Three places on a mower need a small upstand, and I'd like one piece for all of them, two of each per machine. Heights are from the piece's foot.

1. Battery: it stands on a flat steel deck beside a 17.5 kg battery, 175 mm long, with 0.5 mm of play. On a steep slope with shock the battery pushes sideways with 450 N.
2. Side panel: it stands on the top edge of a 6 mm hull plate. The closing panel's inner face stops 4 mm outside that plate's inner face.
3. Hood: it is fixed behind a 2 mm wall and reaches past a straight seam 300 mm long, to guide the hood that closes there. At least 12 mm must lap the fixed wall and 8 mm the hood.

All are weldable steel, outdoors. 480 a year.

The panel fixes the thickness: a 4 mm strip flush with the hull plate's inner face puts its outer face exactly where the panel must stop. The same 4 mm serves the other two places.

The hood asks for at least 20 mm of height. At 25 mm the strip laps the fixed wall by 15 mm and guides the hood over 10 mm. A length of 140 mm bears on most of the battery's side and fits well within the seam.

The battery is the only real load. If its 450 N acted right at the top edge, the foot would see 450 × 25 = 11 N m. Over 140 × 4² / 6 = 373 mm³ that is 30 MPa, low for S235.

The strip is a laser-cut rectangle, welded along its foot. At the battery the weld goes on the far side only, as a fillet doesn't fit in 0.5 mm of play. On the hull plate it goes on the flush inner side, out of the panel's way, as a butt weld, because flush faces leave no corner for a fillet. A fillet with a 3 mm throat has 140 × 3² / 6 = 210 mm³, so the battery's load puts 450 × 25 / 210 = 54 MPa into it, still low. Its two upper corners have 8 mm radii, which only blunt the ends. A battery going in, with its 0.5 mm of play, or the closing hood would catch on a square long upper edge. So that edge has a 1.5 mm × 45° chamfer over its whole length, milled after the laser cut. Both faces have it, so the strip can't be welded on the wrong way round, and 4 − 2 × 1.5 = 1 mm of flat is left on top. The hood still has 10 − 1.5 = 8.5 mm of flat face to run on.

The model, in FreeCAD:

```python
"""Stop strip. Two keep the battery in place, two stop the side panels, and two guide the front hood onto the nose."""

import FreeCAD as App
import Part
from FreeCAD import Vector

SHELF_T = 4
LEAD_IN = 1.5  # chamfer on both faces of the long upper edge

part = Part.makeBox(SHELF_T, 140, 25, Vector(-SHELF_T / 2, -70, 0))
upper_corners = [e for e in part.Edges if abs(e.CenterOfMass.y) > 69.9 and e.CenterOfMass.z > 24.9]
part = part.makeFillet(8, upper_corners)

# a roof of 45 degrees cuts the chamfers, and spares the ends
ridge = 25 + SHELF_T / 2 - LEAD_IN
points = [(-5, -5), (5, -5), (5, ridge - 5), (0, ridge), (-5, ridge - 5)]
profile = Part.makePolygon([Vector(x, -80, z) for x, z in points + points[:1]])
roof = Part.Face(profile).extrude(Vector(0, 160, 0))

result = part.common(roof)
Part.show(result)
```
